Between two columns of boxes in a freezer rack stands an upright that guides the boxes and carries half the load of four shelves, 12 N in all, and passes on a lengthwise tug of 150 N. Seen from the middle of the rack's width at floor level (x rearward, z up, in mm), it reaches from the open front at x = -70 to a rear wall at x = 69 and from the floor's upper face at z = 0.5 to a cover at z = 167.5; on both sides it meets shelf flanges 12 deep, with tops at z = 56.2 and 111.9, and shelves 137.5 wide stand at a pitch of 138. Boxes 53 high slide in over the floor beneath shelves whose underside is at z = 55.7, the rack is washed and autoclaved, and 4,000 uprights are needed a year.

The shelves' pitch leaves 0.5 mm for this wall, so it is 0.5 mm sheet. The weight is no concern: 12 N on a section of about 69 mm² is 0.2 MPa. The tug passes straight across, from shelf flange to shelf flange. I use 304 stainless, which takes the washing and the autoclave bare.

It is laser cut and bent three times. The foot, top and rear edges turn to the same side as 12 mm flanges, so floor, cover and rear wall each get a lapped face for spot welds. The flanges stop short of the rear corners to keep the bends apart.

The foot lies where boxes slide. It raises a box by 0.5 mm, which leaves 54.7 mm under the shelf for a 53 mm box, and its front end is ground to a 30° ramp so that the box rides up. The front edge stays a single sheet, and a hard knock can dent it.

The part in OpenSCAD (millimetres):

```openscad
// Divider, lying flat: x runs rearward and y upward from the brief's datum (y is the brief's z), and the flanges point to -z.

$fn = 96;

SHEET = 0.5;  // thickness of the case
WALL = 1;  // thickness of its end walls
WIDTH = 140;
HEIGHT = 168;
FRONT = -WIDTH / 2;
REAR = WIDTH / 2;
EDGE = FRONT + 1.5;  // where the shelves and the foot start
BACK = REAR - 2 * SHEET;  // inner face of the rear wall
FLANGE = 12;
CORNER_R = 1;  // tips of flanges
RELIEF = 1;  // the rear flange ends this far from the panel's corners; the other two end twice as far from the rear ones
LEAD_IN = 30;  // degrees: the ramp at the front of each flange that a box slides onto
RAMP_L = 2 * SHEET / tan(LEAD_IN);  // it runs through the bend
FLANGE_END = BACK - 2 * WALL - RELIEF;  // clear of the rear flanges' bends
DIVIDER_FOOT = 3 * SHEET;
DIVIDER_TOP = HEIGHT - 3 * SHEET;
DIVIDER_BACK = BACK - 2 * SHEET;

t = SHEET;
eps = 0.01;

// Section of a flange: x points out of the panel, y up.
module flange_section(depth) {
    polygon(concat(
        [[-eps, 0], [-eps, -t]],
        [for (a = [90:-3.75:0]) [t * cos(a), t * sin(a) - 2 * t]],
        [[t, -depth - eps], [2 * t, -depth - eps]],
        [for (a = [0:3.75:90]) [2 * t * cos(a), 2 * t * sin(a) - 2 * t]]
    ));
}

// Side view of a flange, with rounded tips.
module flange_outline(length, depth) {
    hull() {
        translate([0, -depth / 2]) square([length, depth / 2 + eps]);
        for (x = [CORNER_R, length - CORNER_R])
            translate([x, CORNER_R - depth]) circle(CORNER_R);
    }
}

// A flange whose root runs along +x from the origin, bent down on the +y side.
module flange(length, depth) {
    intersection() {
        translate([-eps, 0, 0])
            rotate([90, 0, 90])
                linear_extrude(length + 2 * eps) flange_section(depth);
        translate([0, 2 * t + eps, 0])
            rotate([90, 0, 0])
                linear_extrude(2 * t + 3 * eps) flange_outline(length, depth);
    }
}

// The ramp's cutter, at the start of a flange.
module lead_in(depth) {
    translate([0, 0, -t - depth])
        linear_extrude(depth)
            polygon([[-eps, -eps], [RAMP_L, -eps], [RAMP_L, 0], [0, 2 * t], [-eps, 2 * t]]);
}

union() {
    // panel
    translate([FRONT, DIVIDER_FOOT, -t])
        cube([DIVIDER_BACK - FRONT, DIVIDER_TOP - DIVIDER_FOOT, t]);

    // foot
    translate([EDGE, DIVIDER_FOOT, 0])
        mirror([0, 1, 0])
            difference() {
                flange(FLANGE_END - EDGE, FLANGE);
                lead_in(FLANGE);
            }

    // top flange
    translate([FRONT, DIVIDER_TOP, 0])
        flange(FLANGE_END - FRONT, FLANGE);

    // rear flange
    translate([DIVIDER_BACK, DIVIDER_TOP - RELIEF, 0])
        rotate([0, 0, -90])
            flange(DIVIDER_TOP - DIVIDER_FOOT - 2 * RELIEF, FLANGE);
}
```
